The upper arm links a welding robot's shoulder to its elbow, on one side. Datum: the shoulder axis and the robot's middle plane, depths outward.

Each end bolts to a reducer's output: 94 mm pilot, six M10 threads at 31 mm radius, 20 degrees either side of three spokes, one pointing away from the arm. The shoulder output's face is at 125 mm depth; the elbow's is 380 mm higher, at 98. Behind each face, from 10 mm back, stands a fixed nose of 113 mm, and 24 mm back lies the housing's face. Grease leaves through the output's centre.

End stops meet it: at the shoulder radii 86 to 116, 17 degrees either side of the arm's line, in to 97 depth; at the elbow radii 85 to 114, 24 degrees, to 74. Outside, a conduit guide needs M5 fixings 64 by 184 mm apart, centred 196 up at 166 depth, in a plane whose top leans inward by 5.6 degrees; its 33 mm conduit reaches 8.5 mm behind that plane. At zero, a setting key, 4 x 6, slides into a slot across each joint, on the robot's rear side: 45 degrees up at the shoulder, level at the elbow. A reference plate, 90 by 24 mm, lies 71 mm above the elbow axis at 104 depth, on two M6 threads 70 mm apart. Peak torque 612 Nm; keep it light. 200 yearly.

A closed box is the lightest way to carry 612 Nm between two round hubs. Milling can't hollow it, so it is sand cast in A356 round one core, and both pilot bores are milled in one set-up.

The hubs are 136 mm across and the waist about 82. The broad walls are 6 to 9 mm thick. At the waist the section modulus is roughly 30,000 mm³, so the peak gives 612,000 / 30,000 = 20 MPa. Openings through the broad walls, near the neutral line, support the core and let the sand out.

Each hub has a 94 mm pilot bore and a 16 mm web under the M10 screws. A 116 mm skirt clears the fixed nose. A small room at the centre, with a port in the rim, lets the grease and air out.

Two pairs of cast lugs reach inward to the stops. Four tapered bosses outside carry the guide's M5 threads, and a shallow channel between them gives the conduit room.

The part in build123d (millimetres):

```python
"""Upper arm. Origin on the shoulder axis in the robot's middle plane; z points up to the elbow, x to the robot's rear, and depths run along -y."""

import functools
from math import atan2, cos, degrees, radians, sin, tan
from typing import NamedTuple
from build123d import *

WAYS = {"+X": (1, 0, 0), "-X": (-1, 0, 0), "+Y": (0, 1, 0), "-Y": (0, -1, 0), "+Z": (0, 0, 1), "-Z": (0, 0, -1)}
PLAN, SIDE, END = Plane.XY, Plane.XZ, Plane.YZ  # sketches in (x, y) along z, in (x, z) along -y, in (y, z) along x
CUT = Mode.SUBTRACT


class Holes(NamedTuple):
    """Holes of one size. Each seat lies on the face, with its z pointing out of the metal."""
    seats: list
    d: float
    depth: float
    kind: str = "drill"  # drill, tap or ream
    blind: bool = False
    sink: float = 0  # countersink diameter
    fine: float = 0  # pitch of a fine thread

    @property
    def pitch(self):
        return self.fine or PITCH.get(self.d)


def on(way, level, points=((0, 0),)):
    """Seats on the face that looks along way; the points give the two other coordinates."""
    k = "XYZ".index(way[1])
    return [Plane((*p[:k], level, *p[k:]), x_dir=(0, 1, 0) if k == 0 else (1, 0, 0), z_dir=WAYS[way]) for p in points]


def at(plane, points, z=0, flip=False):
    """Seats at points of a plane, z above it."""
    return [Plane(plane.from_local_coords((*p, z)), x_dir=plane.x_dir, z_dir=plane.z_dir * (-1 if flip else 1)) for p in points]


def polar(r, angle, centre=(0, 0)):
    return (centre[0] + r * cos(radians(angle)), centre[1] + r * sin(radians(angle)))


def spoke(plane, r, angle, z=0):
    """A seat over the plane, r from its z axis, whose x points outward."""
    return Plane(plane.location * Rot(0, 0, angle) * Pos(r, 0, z))


def radial(plane, r, angle, z=0):
    """A seat on a cylinder round the plane's z, which looks outward."""
    seat = spoke(plane, r, angle, z)
    return Plane(seat.origin, x_dir=seat.z_dir, z_dir=seat.x_dir)


def grid(us, vs):
    return [(u, v) for u in us for v in vs]


def box(u0, u1, v0, v1, r=0):
    return [(u0, v0, r), (u1, v0, r), (u1, v1, r), (u0, v1, r)]


def wedge(inner, outer, start, end, centre=(0, 0), r=3):
    """An outline between two radii and two angles."""
    return [(*polar(q, a, centre), r) for q, a in ((inner, start), (outer, start), (outer, end), (inner, end))]


def moved(corners, du, dv):
    return [(c[0] + du, c[1] + dv, *c[2:]) for c in corners]


def mirrored(half):
    """An outline from its half at v > 0."""
    return [*half, *[(c[0], -c[1], *c[2:]) for c in reversed(half) if c[1]]]


ARM_LENGTH = 380  # shoulder axis to elbow axis
DRAFT, CAST_R = 1.2, 3
LEAD_IN = 0.5
ZERO_WIDTH, ZERO_DEPTH, ZERO_RUN = 4, 3, (-3, 14)
PITCH = {3: 0.5, 4: 0.7, 5: 0.8, 6: 1, 8: 1.25, 10: 1.5, 16: 2}
TAP_DRILL = {3: 2.5, 4: 3.3, 5: 4.2, 6: 5, 8: 6.8, 10: 8.5, 16: 14}
CLEAR = {3: 3.4, 4: 4.5, 5: 5.5, 6: 6.6, 8: 9, 10: 11, 16: 17.5}
RUN_OUT = 2  # pitches of drilled hole under a blind thread
POINT = 0.182  # length of a 140 degree drill point, in diameters
RV_OUTPUT_D = 94
RV_OUTPUT = 24
RV_SKIRT_D = 116
RV_GAP, RV_PILOT, RV_WEB = 1, 6, 16
VENT_Z = 30.5
VENT_ROOM_D = 20
VENT_ROOM_END = 35.5
HUB_RECESS_D, HUB_SCREW_R, HUB_PAIR = 92, 31, 20
HUB_SEAT = RV_OUTPUT + RV_WEB
HUB_SCREWS = [polar(HUB_SCREW_R, a + s * HUB_PAIR) for a in (270, 30, 150) for s in (-1, 1)]


def hub_holes(joint):
    return Holes(at(joint, HUB_SCREWS, HUB_SEAT), CLEAR[10], RV_WEB)


def port_holes(seats, reach, passage=4):
    """A grease port: a thread for the plug and a passage behind it."""
    return [Holes(seats, 8, 10.5, "tap", True, fine=1), Holes(seats, passage, reach)]


def hub_vent(joint, r, angle):
    """A vent port in a hub's rim, between the pairs of its screws."""
    return port_holes([radial(joint, r, angle, VENT_Z)], r - VENT_ROOM_D / 2 + 2, 6)


SHOULDER_FACE = 101
GAUGE_HALF = 45
GAUGE_WIDTH = 24
GAUGE_PITCH = 70
SHOULDER_ZERO_ANGLE = 45
ELBOW_FACE = 74
LOWER_HUB = SIDE.offset(SHOULDER_FACE)
UPPER_HUB = Plane((0, -ELBOW_FACE, ARM_LENGTH), x_dir=(-1, 0, 0), z_dir=(0, -1, 0))
ARM_HUB_R, ARM_SKIRT_R, ARM_WAIST, ARM_PARTING, ARM_CHAMFER = 68, 66.5, 41, 116, 7
ARM_LOWER_FACE, ARM_UPPER_FACE = -163, -144
ARM_SIDE = [(-107, -80), (-107, 50, 200), (-114, 110, 300), (-114, 230, 250), (-96, 325, 200), (-96, 460), (ARM_UPPER_FACE, 460), (ARM_UPPER_FACE, 315, 400), (ARM_LOWER_FACE, 88, 400), (ARM_LOWER_FACE, -80)]
ARM_WALL, CHANNEL_DEPTH = 6, 3
ARM_ROOM = [(u, v, r) for v, u, r in mirrored([(305, 41, 8), (190, 31, 200), (75, 41, 8)])]
CHANNEL = [(u, v, r) for v, u, r in mirrored([(308, 25, 8), (190, 17, 200), (74, 25, 8)])]
ARM_WINDOWS, ARM_WINDOW, ARM_VENT_D = (140, 245), box(-12, 12, -18, 18, 8), 24  # core holes through both walls
ARM_PAD_Y, ARM_PAD_Z = -104, ARM_LENGTH + 71
ARM_PAD = box(-GAUGE_HALF - 0.5, GAUGE_HALF + 0.5, ARM_LENGTH + 30, ARM_PAD_Z + 2.5)  # as cast
LOWER_LUG, UPPER_LUG = (7, 17), (12, 24)  # degrees from the arm's middle line to a lug's back and to its striking face
ARM_LUGS = [(wedge(inner, outer, way + side * angles[0], way + side * angles[1], (0, z)), tip)  # outline, depth of the tip
            for z, way, angles, inner, outer, tip in ((0, 90, LOWER_LUG, 86, 116, 97), (ARM_LENGTH, 270, UPPER_LUG, 85, 114, 74)) for side in (-1, 1)]
ARM_VENTS = [hub_vent(LOWER_HUB, ARM_HUB_R, 330), hub_vent(UPPER_HUB, ARM_HUB_R, 210)]
ARM_ZEROS = [spoke(on("+Y", hub.origin.Y - RV_GAP, [(0, hub.origin.Z)])[0], ARM_SKIRT_R, -angle) for hub, angle in ((LOWER_HUB, SHOULDER_ZERO_ANGLE), (UPPER_HUB, 0))]
ARM_TAB = box(32, 45, ARM_LENGTH + 42, ARM_LENGTH + 66, 2)
GUIDE_TILT = 5.6
GUIDE_PLANE = Plane((0, -166, 196), x_dir=(1, 0, 0), z_dir=(0, -cos(radians(GUIDE_TILT)), sin(radians(GUIDE_TILT))))  # the four bosses' faces
GUIDE_SCREWS = grid((-32, 32), (-92, 92))
ARM_HOLES = {
    "lower hub": hub_holes(LOWER_HUB),
    "upper hub": hub_holes(UPPER_HUB),
    "gauge": Holes(on("+Z", ARM_PAD_Z, grid((-GAUGE_PITCH / 2, GAUGE_PITCH / 2), (ARM_PAD_Y,))), 6, 10, "tap", True),
    "fixture": Holes(on("-Y", ARM_LOWER_FACE, [*grid((0,), (82, 108)), *grid((-10, 10), (294,))]), CLEAR[6], 65),
    "guide": Holes(at(GUIDE_PLANE, GUIDE_SCREWS), 5, 10, "tap", True)}


def outline(corners):
    """A face through corners (u, v) or (u, v, radius). It runs to the left, whichever way they are listed."""
    if sum(a[0] * b[1] - a[1] * b[0] for a, b in zip(corners, [*corners[1:], corners[0]])) < 0:
        corners = corners[::-1]
    points, runs = [Vector(c[0], c[1]) for c in corners], []
    for k, (p, corner) in enumerate(zip(points, corners)):
        r = corner[2] if len(corner) > 2 else 0
        back, ahead = (points[k - 1] - p).normalized(), (points[(k + 1) % len(points)] - p).normalized()
        half = radians(back.get_angle(ahead)) / 2
        runs.append((p + back * r / tan(half), p + (back + ahead).normalized() * r * (1 / sin(half) - 1), p + ahead * r / tan(half)) if r else (p,))
    edges = []
    for run, following in zip(runs, runs[1:] + runs[:1]):
        edges += [Edge.make_three_point_arc(*run)] if len(run) == 3 else []
        edges += [Edge.make_line(run[-1], following[0])] if (run[-1] - following[0]).length > 1e-6 else []
    return Face(Wire(edges))


def prism(plane, shape, start, end, taper=0, mode=Mode.ADD):
    """Extrudes an outline from start to end along the plane's z; with taper it narrows toward end."""
    face = outline(shape) if isinstance(shape, list) else shape.face()
    if not taper:
        return extrude(plane.offset(start) * face, amount=end - start, dir=plane.z_dir, mode=mode)
    solid = Solid.extrude_taper(face if face.normal_at().Z > 0 else -face, (0, 0, abs(end - start)), taper)
    return add(plane.offset(start) * (solid if end > start else solid.mirror(PLAN)), mode=mode)


def turned(plane, profile, mode=Mode.ADD):
    """Revolves an outline in (radius, z) about the plane's z."""
    section = Plane(plane.origin, x_dir=plane.x_dir, z_dir=-plane.y_dir) * outline(profile)
    return revolve(section, Axis(plane.origin, plane.z_dir), mode=mode)


def rod(plane, d, start, end, bore=0, taper=0, mode=Mode.ADD):
    return turned(plane, [(bore / 2, start), (d / 2, start), (d / 2 - abs(end - start) * tan(radians(taper)), end), (bore / 2, end)], mode)


def bore(plane, d, mouth, floor, lead=LEAD_IN, corner=0):
    """A seat with a lead-in at its mouth."""
    way = 1 if floor > mouth else -1
    turned(plane, [(0, mouth), (d / 2 + lead, mouth), (d / 2, mouth + way * lead), (d / 2, floor, corner), (0, floor)], CUT)


def pilot_drill(row):
    """Diameter and full-diameter depth of the drill that goes first."""
    if row.kind == "tap":
        return row.d - row.fine if row.fine else TAP_DRILL[row.d], row.depth + row.blind * RUN_OUT * row.pitch
    return (round(row.d - (0.2 if row.d < 13 else 0.5), 1), row.depth + row.blind) if row.kind == "ream" else (row.d, row.depth)


def drill(*rows):
    for row in rows:
        d, depth = pilot_drill(row)
        r, sink = row.d / 2, row.sink / 2
        mouth = [(0, 0), (sink, 0), (r, r - sink)] if sink else [(0, 0), (r, 0)]
        foot = [(d / 2, -row.depth), (d / 2, -depth), (0, -depth - POINT * d)] if row.blind else [(0, -row.depth)]
        tool = Solid.revolve(SIDE * outline(list(dict.fromkeys([*mouth, (r, -row.depth), *foot]))), 360, Axis.Z)
        add([tool.moved(seat.location) for seat in row.seats], mode=CUT)


def zero_slots(*seats):
    for seat in seats:
        prism(seat, slot(ZERO_RUN[1] - ZERO_RUN[0], ZERO_WIDTH, (sum(ZERO_RUN) / 2, 0)), -ZERO_DEPTH, 0, mode=CUT)


def carrier_seat(joint, outside):
    """The skirt, pilot, screw recess and vent room of a hub that a reducer's carrier turns."""
    bore(joint, RV_SKIRT_D, RV_GAP, RV_OUTPUT - RV_PILOT)
    bore(joint, RV_OUTPUT_D, RV_OUTPUT - RV_PILOT, RV_OUTPUT)
    bore(joint, HUB_RECESS_D, outside, HUB_SEAT)
    rod(joint, VENT_ROOM_D, RV_OUTPUT, VENT_ROOM_END, mode=CUT)


def arm_outline():
    """Both hubs, joined by two hollow arcs."""
    half = ARM_LENGTH / 2
    sweep = (half ** 2 + ARM_WAIST ** 2 - ARM_HUB_R ** 2) / (2 * (ARM_HUB_R - ARM_WAIST))
    u, v = polar(ARM_HUB_R, degrees(atan2(half, sweep + ARM_WAIST)))
    points = [(-u, v), (0, -ARM_HUB_R), (u, v), (ARM_WAIST, half), (u, ARM_LENGTH - v), (0, ARM_LENGTH + ARM_HUB_R), (-u, ARM_LENGTH - v), (-ARM_WAIST, half), (-u, v)]
    return Face(Wire([Edge.make_three_point_arc(*points[k:k + 3]) for k in (0, 2, 4, 6)]))


def arm_side(inner, outer):
    """The arm's side view, with its inner and its outer face moved inward."""
    return [*moved(ARM_SIDE[:6], -inner, 0), *moved(ARM_SIDE[6:], outer, 0)]


@functools.cache
def upper_arm_outside():
    with BuildPart() as channel:
        prism(SIDE, CHANNEL, 170, 130, DRAFT)
        prism(END, arm_side(-20, CHANNEL_DEPTH), -80, 80, mode=CUT)
    with BuildPart() as p:
        prism(SIDE, arm_outline(), ARM_PARTING, 170, DRAFT)
        prism(SIDE, arm_outline(), ARM_PARTING, 80, DRAFT)
        prism(END, ARM_SIDE, -80, 80, mode=Mode.INTERSECT)
        outer = p.faces().filter_by(lambda f: f.normal_at().Y < -0.9)
        chamfer([e for e in outer.edges() if sum(e in f.edges() for f in outer) == 1], ARM_CHAMFER)
        add(channel.part, mode=CUT)
        for hub in (LOWER_HUB, UPPER_HUB):
            rod(hub, 2 * ARM_SKIRT_R + 1, RV_OUTPUT + 2, RV_GAP, taper=DRAFT)
        prism(SIDE, ARM_PAD, ARM_PARTING, -ARM_PAD_Y - GAUGE_WIDTH / 2 - 0.5, DRAFT)
        prism(SIDE, ARM_TAB, -ARM_PAD_Y, ELBOW_FACE + 5, DRAFT)
        for lug, tip in ARM_LUGS:
            prism(SIDE, lug, ARM_PARTING - 0.5, tip, DRAFT)
        for seat in ARM_HOLES["guide"].seats:
            rod(seat, 21, -22, 0, taper=8)
    return p.part


@functools.cache
def upper_arm_room():
    with BuildPart() as p:
        prism(SIDE, ARM_ROOM, 80, 170)
        prism(END, arm_side(ARM_WALL, ARM_WALL + CHANNEL_DEPTH), -80, 80, mode=Mode.INTERSECT)
        fillet([e for e in p.edges() if abs((e % 0.5).Y) < 0.5 and abs(e.center().X) > 20 or abs(e.center().Z - ARM_LENGTH / 2) > 110 and abs((e % 0.5).Y) < 0.5], CAST_R)
        for z in ARM_WINDOWS:
            prism(SIDE, moved(ARM_WINDOW, 0, z), 125, 175)
            rod(at(SIDE, [(0, z)])[0], ARM_VENT_D, 90, 126)
    return p.part


def slot(length, d, centre=(0, 0)):
    return moved(box(-(length + d) / 2, (length + d) / 2, -d / 2, d / 2, d / 2), *centre)


with BuildPart() as p:
    add(upper_arm_outside())
    add(upper_arm_room(), mode=CUT)
    prism(PLAN, box(-60, 60, -130, -80), ARM_PAD_Z, ARM_PAD_Z + 5, mode=CUT)
    carrier_seat(LOWER_HUB, -ARM_LOWER_FACE - SHOULDER_FACE)
    carrier_seat(UPPER_HUB, -ARM_UPPER_FACE - ELBOW_FACE)
    zero_slots(*ARM_ZEROS)
    drill(*ARM_HOLES.values(), *ARM_VENTS[0], *ARM_VENTS[1])

result = p.part
```
